A welding robot keeps its encoder backup cell behind a small steel cover on the connector plate at the back of its base. This part seals that cover.

- Datum: centre of the opening, x across and y up, in mm.
- The opening in the plate is 68 × 28, with 3 mm corner radii.
- The flat cover is 78 × 52, with 5 mm corner radii.
- Four M4 screws pass at x ±24, y ±20. They are tightened until cover and plate stand 0.8 mm apart.
- Nothing may stick out past the cover or into the opening, through which the cell is changed.
- Dust and splashing water outside (IP54), with traces of oil; no pressure and no motion.
- The cover is taken off and refitted at each change of cell.
- 1,500 a year.

The joint is flat and has to be reopened, so I use a loose sheet gasket; liquid sealant would have to be scraped off at every change of cell. NBR stands the oil. A 1 mm sheet in the 0.8 mm gap is squeezed by 20 %.

The land between opening and cover's edge is 5 mm wide at the ends and 12 mm above and below. The gasket can't use all of it, for the rubber needs room to spread. Squeezed by 20 %, it keeps its volume and grows to 1.25 times its width, so a gasket cut flush with cover and opening would stick out past both, by about 0.6 mm at the ends and 1.5 mm above and below. So the outline is 75 × 48 mm with 5 mm corners, and the window 70 × 32 mm with 3 mm corners. The strips of 2.5 and 8 mm spread to about 3.1 and 10 mm, and stay within the land: about 0.7 mm or more is left toward the opening and 1 mm or more toward the cover's edge, while gasket and cover can each shift by 0.25 mm on the screws. The four 4.5 mm screw holes sit in the middle of the wide strips, with 1.75 mm of rubber on either side, and the screws keep the gasket in place.

All edges go right through a flat sheet, so one stroke of a steel-rule die cuts outline, window and holes together. The piece is symmetrical and can't be fitted the wrong way round.

The model, in FreeCAD:

```python
"""Battery gasket."""

import FreeCAD as App
import Part
from FreeCAD import Vector


def bolt_grid(long, wide=0):
    return [Vector(u, v, 0) for u in sorted({-long / 2, long / 2}) for v in sorted({-wide / 2, wide / 2})]


def rounded_plate(length, width, radius, thick):
    """A plate centred on the origin in x and y, with its upright edges rounded."""
    plate = Part.makeBox(length, width, thick, Vector(-length / 2, -width / 2, 0))
    upright = [e for e in plate.Edges if abs(e.CenterOfMass.z - thick / 2) < 1e-6]
    return plate.makeFillet(radius, upright)


GASKET_T = 1  # as cut
CLEAR = {3: 3.4, 4: 4.5, 5: 5.5, 6: 6.6, 8: 9, 10: 11, 12: 13.5, 16: 18}
BATTERY_WINDOW = (68, 28)
BATTERY_COVER = (78, 52)
# Cut back from cover and opening, so that the squeezed rubber has room to spread
GASKET_OUTLINE = (BATTERY_COVER[0] - 3, BATTERY_COVER[1] - 4)
GASKET_WINDOW = (BATTERY_WINDOW[0] + 2, BATTERY_WINDOW[1] + 4)
BATTERY_COVER_BOLTS = bolt_grid(48, 40)

gasket = rounded_plate(*GASKET_OUTLINE, 5, GASKET_T)
gasket = gasket.cut(rounded_plate(*GASKET_WINDOW, 3, GASKET_T))
for place in BATTERY_COVER_BOLTS:
    gasket = gasket.cut(Part.makeCylinder(CLEAR[4] / 2, GASKET_T, place))

result = gasket
Part.show(result)
```
